Technicians reach a delivery robot's servo drive through an opening in the closed top of its base. The lockers stand above, and drinks or medicines may drip from them.

1. Opening: 204 mm across the robot by 124 mm along it, with 10 mm corner radii, in a flat plastic top 3 mm thick. Its middle is the datum.
2. Two frame tubes cross above, with 170 mm between them along the robot: 85 mm ahead of the datum and 85 mm behind it. The part must lift out straight up between them.
3. The tubes' undersides are at least 18 mm above the plastic top.
4. A soft foam seal, 1.4 mm thick when squeezed, lies under the part. Seal and threads will follow the outline and fixing points chosen here.
5. It is opened a few times a year with hand tools.
6. 150 a year.

The gap between the tubes fixes how far the lid can lap the opening. With 20 mm on every side it measures 244 x 164 mm, and lifts through the 170 mm gap with 3 mm to spare at each end. That lap leaves a seal wide enough to have the screws run down its middle.

Foam seals only where it is pressed, so I spread eight M4 screws round the edge: one at each corner and one halfway along each side, 10 mm in. The steps are 112 and 72 mm. Four corner screws alone would leave 224 mm of thin sheet free to lift.

The lid is plain 1.5 mm 5052, laser cut, with 10 mm corners. It needs no coating against spills, and soft foam asks little stiffness of it. Without folds it lies low: seal, sheet and button heads rise about 5 mm above the plastic, well under the tubes. The holes are 4.5 mm, which gives the screws some play to find their threads under a formed plastic top.

The part in CadQuery (millimetres):

```python
"""Service lid. Lifts out between the two frame tubes, once the locker floor above it is up.

The robot's front faces -y. The datum, the middle of the opening, is at x = 0, y = -95; z = 0 is the lid's underside, on the seal.
"""

import cadquery as cq

SKIN = 1.5  # covers, walls and shelves
PASS = {3: 3.4, 4: 4.5, 5: 5.5, 6: 6.6, 8: 9}  # clearance holes
LID_Y = -95
LID_OPENING = (204, 124)
LID_LAP = 20

LID = tuple(side + 2 * LID_LAP for side in LID_OPENING)
LID_POINTS = [(i * (LID[0] - LID_LAP) / 2, LID_Y + j * (LID[1] - LID_LAP) / 2) for j in (-1, 0, 1) for i in (-1, 0, 1) if i or j]

thickness = SKIN
hole = PASS[4]

plate = (
    cq.Workplane("XY")
    .center(0, LID_Y)
    .rect(*LID)
    .extrude(thickness)
    .edges("|Z")
    .fillet(10)
)
holes = cq.Workplane("XY").pushPoints(LID_POINTS).circle(hole / 2).extrude(thickness)

result = plate.cut(holes)
```
